- Carries a robot arm's turning joint J1 on a carriage and houses its rotary cable chain; 200 a year.
- Datum: J1 axis, carriage top, x forward.
- Carriage: M20 at (±215, ±215); 12 mm dowels at (−120, −250), (120, 250); 340 mm access hole below.
- Reducer output: face 165 up, 222 pilot, sixteen M12 on 170, 12 mm pin at radius 98. Its old grease must drain out.
- Turret: turns at 265 up, radius 258; its stop dog hangs down to 251 up at radius 262 to 292, and sweeps over all that stands there but the slider on the J1 stop's bars, which it pushes.
- Chain: 74 wide at radius 197, 220 high. M6 threads below it for its end bracket and three shelf posts.
- Connector panel: 326 × 184, centred 112 up, facing rearward at x −370; eight M6, pitch 100 × 158.
- J1 stop: two M16 bars along y, at x −318 and −280, 233 up; 56 kN.
- Loads: 4 kN m tilt at rest and about 11 at the peak torque of the shoulder joint J2, 8.9 kN m torque; 600 kg arm lifted by M16 eyes.

A drum, a pedestal inside it and a box behind make a shape that only casting gives in one piece. Grey iron in sand suits 200 a year, with cores for the pedestal and the connector box.

The pedestal carries the reducer on a 30 mm deck. It is hollow from below, so the sixteen M12 screws can be reached through the carriage's access hole. Between pedestal and drum lies a well with its floor 34 mm up; the rim at 262 leaves 228 mm for the 220 mm chain and 3 mm under the turret. The drum's wall is 11 mm thick at the rim.

The foot is about 540 mm square and rests on four corner pads at the M20 bolts; its middle is relieved by 8 mm. Four bosses, with their tops 30 mm up, take the lifting eyes.

Two ears on the rear box hold the stop's bars across a 240 mm gap. Iron is weak in bending there, so the bars must only be nipped up.

The part in CadQuery (millimetres):

```python
"""Base."""

import math
import cadquery as cq

CLEAR = {12: 13.5, 20: 22}
SINK = {12: 21}  # counterbores and spot faces
LEAD_IN = 0.8
STOCK = 3  # on cast faces that are machined
DRAFT = 1
CLAMP_D = 9  # holes that a casting is screwed to the machine's table by
DEPTH = {"output dowel": 16, "zero pin": 6, "plug": 11, "well floor": 12}  # of blind threads and dowel holes in the castings
PLUG_D = 10
PLUG_PITCH = 1
GREASE_ROOM = 5  # in front of the outputs of J1 to J3: new grease goes in on the motor's side, and drives the old through the reducer and out here
ZERO_D = 6  # a pair of holes across each joint takes the two pins of the mastering gauge when that axis stands at its zero


class LARGE:
    """A sealed cycloidal reducer with its own main bearings; heights are from the flange's back."""

    out_z = 85
    out_d = 222
    out_pcd = 170
    out_n = 16
    out_m = 12


DOWEL_D, DOWEL_AT = 12, (98, 0)  # in the output, where the screws' friction alone would slip at an emergency stop: diameter, and (radius, angle)
RECESS = 5  # depth of the pilot on a large or medium output
FOOT_W, FOOT_R, FOOT_T, FOOT_RELIEF, FOOT_PAD, FOOT_BOSS = 540, 45, 23, 8, 170, (50, 25)
FOOT_EDGE = FOOT_W / 2 - 2  # the machined reference edge
BASE_BOLTS = [(x, y) for x in (-215, 215) for y in (-215, 215)]
BASE_DOWELS = [(-120, -250), (120, 250)]
SLING_BOSS = (38, 30)  # takes the collar and the 27 mm shank of a DIN 580 eye, whose ring turns clear of the drum
SLING_HOLES = [(x, y) for x in (-172, 172) for y in (-245, 245)]  # M16: the whole arm is slung from four eyes here; the turret's eye lifts the turret alone
BASE_H, BASE_R, BASE_WALL = 262, 258, 11
PEDESTAL_R, PEDESTAL_WALL, DECK_T, WELL_FLOOR = 122, 20, 28, 34
BASE_CLAMPS = [(x, y) for a in (-75, 75) for b in (-165, 165) for x, y in ((a, b), (b, a))]
REAR_X, REAR_W, REAR_H, REAR_WALL, REAR_WINDOW, REAR_Z = -370, 350, 215, 13, (270, 130), 112
REAR_ROOM_X = -180  # the box opens into the well
ACCESSORY_AT = (-335, 160)  # a plugged hole in the box's side, where the old grease of J1 comes out
REAR_ROOM_W = REAR_W - 2 * REAR_WALL - 6
DRAIN_ROOM_D = 110
DRAIN_D = 12
DRAIN_X = -45
DRAIN_Z = 150
EAR_X, EAR_Y, EAR_TOP = (-336, -195), (120, 155), 248
SLIDER_BARS = (-318, -280)
SLIDER_BAR_Z = 233
SLIDER_HOLE = 16.2
LOOP_R = 197
LOOP_AT, LOOP_STEP, LOOP_LINKS = 324, 12, 8  # bearing of its bend, degrees a link, links in the lower run
LOOP_FOOT_BOLTS = [(-51, v) for v in (-34, -16)]
POSTS = ((200, 112), (225, 138), (168, 190))
PANEL_BOLTS = [(u, v) for u in (-150, -50, 50, 150) for v in (-79, 79)]
TURRET_Z = BASE_H + 3
J1_SEAT = -15
DECK_Z = TURRET_Z + J1_SEAT - LARGE.out_z
ORIGIN = [(0, 0)]


def polar(r, angle):
    return r * math.cos(math.radians(angle)), r * math.sin(math.radians(angle))


def bolt_circle(pcd, n):
    return [polar(pcd / 2, (k + 0.5) * 360 / n) for k in range(n)]


def lean(height):
    return height * math.tan(math.radians(DRAFT))


def rod(d, z0, z1, points=ORIGIN, plane="XY"):
    return cq.Workplane(plane).workplane(offset=z0).pushPoints(points).circle(d / 2).extrude(z1 - z0)


def block(x0, x1, y0, y1, z0, z1):
    return cq.Workplane("XY").box(x1 - x0, y1 - y0, z1 - z0, centered=False).translate((x0, y0, z0))


def rounded(width, height, radius, points=ORIGIN):
    return cq.Sketch().push(points).rect(width, height).reset().vertices().fillet(radius)


def turned(profile, blends=()):
    """The solid of revolution about z of points (diameter, z); blends are (index of a corner, radius)."""
    corners = [(d / 2, z) for d, z in profile]
    half = cq.Sketch().polygon(corners + corners[:1])
    for k, radius in blends:
        half = half.reset().vertices(cq.selectors.NearestToPointSelector((*corners[k], 0))).fillet(radius)
    return cq.Workplane("XZ").placeSketch(half.reset()).revolve(360, (0, 0, 0), (0, 1, 0))


BASE_FLARE = lean(BASE_H - FOOT_T)
PANEL_FACE = cq.Plane((REAR_X, 0, REAR_Z), (0, -1, 0), (-1, 0, 0))
ACCESSORY_FACE = cq.Plane((ACCESSORY_AT[0], lean(ACCESSORY_AT[1] - FOOT_RELIEF) - REAR_W / 2, ACCESSORY_AT[1]), (1, 0, 0), (0, -1, 0))
EAR_FACE = cq.Plane((0, -EAR_Y[1], SLIDER_BAR_Z), (1, 0, 0), (0, -1, 0))
DRAIN_PORT = cq.Plane((-PEDESTAL_R - 0.5, 0, DRAIN_Z), (0, 1, 0), (-1, 0, 0))
DRAIN_L = PEDESTAL_R + DRAIN_X + 3
LOOP_FOOT = cq.Location((0, 0, 0), (0, 0, 1), LOOP_AT - LOOP_LINKS * LOOP_STEP) * cq.Location((LOOP_R, 0, 0))  # the end pin
LOOP_FOOT_HOLES = [(LOOP_FOOT * cq.Location((u, v, 0))).toTuple()[0][:2] for u, v in LOOP_FOOT_BOLTS]
POST_HOLES = [polar(*post) for post in POSTS]
ZERO_FACE = cq.Plane((0, -BASE_R, BASE_H - 12), (1, 0, 0), (0, -1, 0))


def base_casting():
    top, deck, hollow = BASE_H + STOCK, DECK_Z - DECK_T - 2, 2 * (PEDESTAL_R - PEDESTAL_WALL)
    rim, well = DECK_Z + RECESS + STOCK, BASE_R - BASE_WALL
    base = (
        cq.Workplane("XY", origin=(0, 0, FOOT_RELIEF))
        .placeSketch(rounded(FOOT_W, FOOT_W, FOOT_R))
        .extrude(FOOT_T - FOOT_RELIEF, taper=DRAFT)
        .faces(">Z").edges().fillet(3)
    )
    pad_at = (FOOT_W - FOOT_PAD - 2) / 2
    pads = (
        cq.Workplane("YX", origin=(0, 0, FOOT_RELIEF))
        .placeSketch(rounded(FOOT_PAD, FOOT_PAD, FOOT_R, [(x, y) for x in (-pad_at, pad_at) for y in (-pad_at, pad_at)]))
        .extrude(FOOT_RELIEF + STOCK, taper=2 * DRAFT)
    )
    drum = turned((
        (0, FOOT_T - 3), (2 * (BASE_R + BASE_FLARE), FOOT_T - 3), (2 * BASE_R, top), (2 * well, top), (2 * (well - BASE_FLARE), WELL_FLOOR), (2 * (PEDESTAL_R + lean(rim)), WELL_FLOOR),
        (2 * PEDESTAL_R, rim), (LARGE.out_d - 2 * STOCK, rim), (LARGE.out_d - 2 * STOCK - 1, DECK_Z + STOCK), (0, DECK_Z + STOCK)), ((4, 5), (5, 12)))
    base = base.union(pads).union(drum)
    base = base.cut(turned(((0, 0), (hollow + 2 * lean(deck), 0), (hollow, deck), (0, deck)), ((2, 8),)))
    for (d, high), points in ((FOOT_BOSS, BASE_BOLTS), (SLING_BOSS, SLING_HOLES)):
        boss = turned(((0, FOOT_T - 3), (d + 2, FOOT_T - 3), (d, high + STOCK), (0, high + STOCK)))
        for x, y in points:
            base = base.union(boss.translate((x, y, 0)))
    room = (
        cq.Workplane(PANEL_FACE).workplane(offset=-REAR_WALL)
        .placeSketch(rounded(REAR_ROOM_W, 2 * (REAR_Z - FOOT_T) - 2, 14))
        .extrude(REAR_X + REAR_WALL - REAR_ROOM_X)
    )
    window = cq.Workplane(PANEL_FACE).placeSketch(rounded(*REAR_WINDOW, 16)).extrude(-REAR_WALL - 1)
    return base.union(connector_box()).cut(room).cut(window)


def connector_box():
    """The box behind the base, with the stop's ears, which run into the drum; its rear face is square, for the panel."""
    box = (
        cq.Workplane("XY", origin=(REAR_X + 90, 0, FOOT_RELIEF))
        .rect(200, REAR_W)
        .extrude(REAR_H - FOOT_RELIEF, taper=DRAFT)
        .faces(">Z").edges("|X").fillet(14)
    )
    ears = (
        cq.Workplane("XY", origin=(0, 0, REAR_H))
        .placeSketch(rounded(EAR_X[1] - EAR_X[0], EAR_Y[1] - EAR_Y[0], 4, [(sum(EAR_X) / 2, side * sum(EAR_Y) / 2) for side in (-1, 1)]))
        .extrude(EAR_TOP - REAR_H, taper=DRAFT)
    )
    return (
        box.union(ears)
        .cut(block(REAR_X - 20, REAR_X, -REAR_W, REAR_W, 0, BASE_H))
        .cut(rod(2 * BASE_R - BASE_WALL, 0, BASE_H))
    )


# machined faces
base = (
    base_casting()
    .cut(block(-FOOT_W, FOOT_W, -FOOT_W, FOOT_W, -2 * STOCK, 0))
    .cut(block(FOOT_EDGE, FOOT_W, -FOOT_W, FOOT_W, 0, FOOT_T + 1))
    .cut(rod(FOOT_W, BASE_H, BASE_H + 2 * STOCK))
    .cut(rod(2 * PEDESTAL_R + 10, DECK_Z + RECESS, DECK_Z + RECESS + 2 * STOCK))
)

# the output is set in liquid gasket, between the drain room and its screws
seat_d, seat_z = LARGE.out_d, DECK_Z + RECESS
base = (
    base.cut(turned((
        (0, DECK_Z), (seat_d, DECK_Z), (seat_d, seat_z - LEAD_IN), (seat_d + 2 * LEAD_IN, seat_z),
        (seat_d + 2 * LEAD_IN, seat_z + 0.5), (0, seat_z + 0.5))))
    .cut(rod(CLEAR[LARGE.out_m], DECK_Z - DECK_T, DECK_Z, bolt_circle(LARGE.out_pcd, LARGE.out_n)))
    .cut(rod(SINK[LARGE.out_m], DECK_Z - DECK_T - 5, DECK_Z - DECK_T, bolt_circle(LARGE.out_pcd, LARGE.out_n)))
)

# holes in the foot
base = (
    base.cut(rod(FOOT_BOSS[0] + 4, FOOT_BOSS[1], FOOT_BOSS[1] + 2 * STOCK, BASE_BOLTS))
    .cut(rod(CLEAR[20], 0, FOOT_BOSS[1], BASE_BOLTS))
    .cut(rod(12, 0, FOOT_T, BASE_DOWELS))  # H7, finished together with the carriage's
    .cut(rod(SLING_BOSS[0] + 4, SLING_BOSS[1], SLING_BOSS[1] + 2 * STOCK, SLING_HOLES))
    .cut(rod(16, 0, SLING_BOSS[1], SLING_HOLES))  # M16
)

# grease drain, with a thread for its plug
base = (
    base.cut(rod(DRAIN_ROOM_D, DECK_Z - GREASE_ROOM, DECK_Z))
    .cut(rod(DRAIN_D, DRAIN_Z - DRAIN_D / 2, DECK_Z, [(DRAIN_X, 0)]))
    .cut(rod(PLUG_D, -DEPTH["plug"], STOCK, plane=DRAIN_PORT))
    .cut(rod(PLUG_D - PLUG_PITCH, -DRAIN_L, 0, plane=DRAIN_PORT))
)

# M6 in the well's floor; the drill goes three pitches further
floor_holes = LOOP_FOOT_HOLES + POST_HOLES
base = (
    base.cut(rod(6, WELL_FLOOR - DEPTH["well floor"], WELL_FLOOR, floor_holes))
    .cut(rod(5, WELL_FLOOR - DEPTH["well floor"] - 3, WELL_FLOOR, floor_holes))
    .cut(rod(DOWEL_D, DECK_Z - DEPTH["output dowel"], DECK_Z, [polar(*DOWEL_AT)]))  # H7
    .cut(rod(CLAMP_D, -STOCK, WELL_FLOOR, BASE_CLAMPS))
    .cut(rod(ZERO_D, -DEPTH["zero pin"], STOCK, plane=ZERO_FACE))  # H7
)

# holes in the ears and the connector box
slider_holes = [(x, 0) for x in SLIDER_BARS]
base = (
    base.cut(rod(SLIDER_HOLE, -EAR_Y[1], 0, slider_holes, EAR_FACE))
    .cut(rod(16, -2 * EAR_Y[1], -EAR_Y[1], slider_holes, EAR_FACE))  # M16
    .cut(rod(PLUG_D, -REAR_WALL - 1, 1, plane=ACCESSORY_FACE))  # M10 x 1
    .cut(rod(6, -REAR_WALL - 1, 0, PANEL_BOLTS, PANEL_FACE))  # M6
)

result = base
```
